Two twinax pairs are soldered to a small circuit board inside a plug. During assembly the cable is swung into the housing, which would peel the pairs off their pads. Hold them down.

In mm, x runs backward from the plug's stop face; heights are above the board's top face.
- Board: 11.2 wide, rear edge at x −16.
- Pairs: 1.3 wide and 0.75 high, flat on the board at y ±2.9. Their ends are bared ahead of x −23. Behind the board they rise toward the cable.
- Housing posts stand just over the board beyond y ±4.9, from x −19.8 to −16.2. The roof is 4.4 up.
- The pairs' foam must not be crushed or overheated, or their impedance changes.
- Small components may stand in the same area.
- 0 to 70 °C. Quantity: 400,000 a year.

A clamp could crush the foam, and would need room for a fastening. A block of polyamide hot melt, moulded at low pressure over the pairs where they lie, grips them without squeezing and flows round any components.

Heat is the open risk. The melt goes in at about 200 °C, and polyethylene foam, a common kind in such pairs, melts at 110 to 130 °C. The block is small and a cool mould chills it fast, but that doesn't prove the foam safe. Before production, measure the pairs' impedance before and after moulding. If it leaves the cable's tolerance, hold the pairs with a UV-cured adhesive instead.

It is 4 mm long, from x = −21.5 to −17.5. That leaves the bared ends free in front, and puts the hold between the solder joints and the point where the pairs start to rise. The width of 8.8 mm spans both pairs and stays 0.5 mm clear of the housing's posts on each side. At 1.8 mm high it covers the pairs by about 1 mm, well below the roof. The sides have draft and the upper edges are rounded, so the block leaves its mould easily.

The model, in CadQuery:

```python
"""Pair former. x is as in the brief; z = 0 is the underside of the plug's body, 3.25 below the board's top face."""

import cadquery as cq

CARD_Z = 2.25
CARD_T = 1.0
CARD_TOP = CARD_Z + CARD_T
DRAFT = 1
EDGE_R = 0.4
PAIR_W, PAIR_H, PAIR_Y = 1.3, 0.75, 2.9
FORMER_X, FORMER_L, FORMER_W, FORMER_H = -19.5, 4, 8.8, 1.8


pairs = (
    cq.Workplane("YZ", origin=(FORMER_X, 0, CARD_TOP + PAIR_H / 2))
    .pushPoints([(-PAIR_Y, 0), (PAIR_Y, 0)])
    .slot2D(PAIR_W, PAIR_H)
    .extrude(FORMER_L, both=True)
)

former = (
    cq.Workplane("XY", origin=(FORMER_X, 0, CARD_TOP))
    .rect(FORMER_L, FORMER_W)
    .extrude(FORMER_H, taper=DRAFT)
    .edges("not <Z")
    .fillet(EDGE_R)
    .cut(pairs)
)

result = former
```
